- One servo withdraws two sprung lock pins at once; this part links them.
- Datum: the servo's shaft axis at the pins' level.
- Servo horn: a disc 14 mm across with two M2 threads on a 7.5 mm circle. Its face is 3.25 mm above the pins' axes.
- Pins: 5 mm diameter, parallel, 9.8 mm either side of the shaft, pointing opposite ways. Each is notched down to its axis. The wall to be pushed stands 1.5 mm on the tip's side of the shaft line when locked, and must move 10 mm.
- Recess round the part: 31 x 20 mm, the long side across the pins.
- Force: springs up to 7.5 N a pin. If one pin jams, the servo's full 2 N m comes on that side.
- Damp air, no lubrication.
- 100 a year.

The pins need 10 mm of travel and lie 9.8 mm from the shaft. If the crank's ends start 5 mm on one side of the shaft line and finish 5 mm on the other, the radius is √(9.8² + 5²) = 11 mm and the swing is 54°. The ends are then in line with the pins at both limits, and only 1.2 mm off in between.

Each end is a 7 mm disc. Its edge meets the notch wall at 5 - 3.5 = 1.5 mm, and a round edge pushes evenly at every angle.

All of this is a flat outline, so it is laser cut from 3 mm stainless 304 and tumbled. That thickness leaves 0.25 mm above the notch's floor.

With one pin jammed in the locked position, the lever is 9.8 mm: 2 N m / 9.8 mm = 204 N along the pin, or 182 N square to the crank and 93 N along it. Where the neck leaves the hub, 4.2 mm away, its 3.6 mm width sees about 118 MPa from bending and 9 MPa from the pull, 127 MPa in all; 304 yields above 200. The hub matches the horn's disc and takes its two screws.

The model, in FreeCAD:

```python
"""Latch crank at mid-swing, about the shaft's axis; z = 0 is its underside, 0.25 mm above the pins' axes."""

import math
import FreeCAD as App
import Part
from FreeCAD import Vector

M2_HOLE = 2.4
CRANK_R = 11
CRANK_END_D = 7
CRANK_T = 3
HORN_D = 14
HORN_PCD = 7.5


def circle_of(pcd, count, start=45):
    return [(pcd / 2 * math.cos(a), pcd / 2 * math.sin(a)) for a in (math.radians(start + 360 * i / count) for i in range(count))]


hub = Part.makeCylinder(HORN_D / 2, CRANK_T)
arm = Part.makeBox(2 * CRANK_R, 3.6, CRANK_T, Vector(-CRANK_R, -3.6 / 2, 0))
ends = [Part.makeCylinder(CRANK_END_D / 2, CRANK_T, Vector(x, 0, 0)) for x in (-CRANK_R, CRANK_R)]
crank = hub.multiFuse([arm] + ends).removeSplitter()

for x, y in circle_of(HORN_PCD, 2, 90):
    crank = crank.cut(Part.makeCylinder(M2_HOLE / 2, CRANK_T + 2, Vector(x, y, -1)))

result = crank
Part.show(result)
```
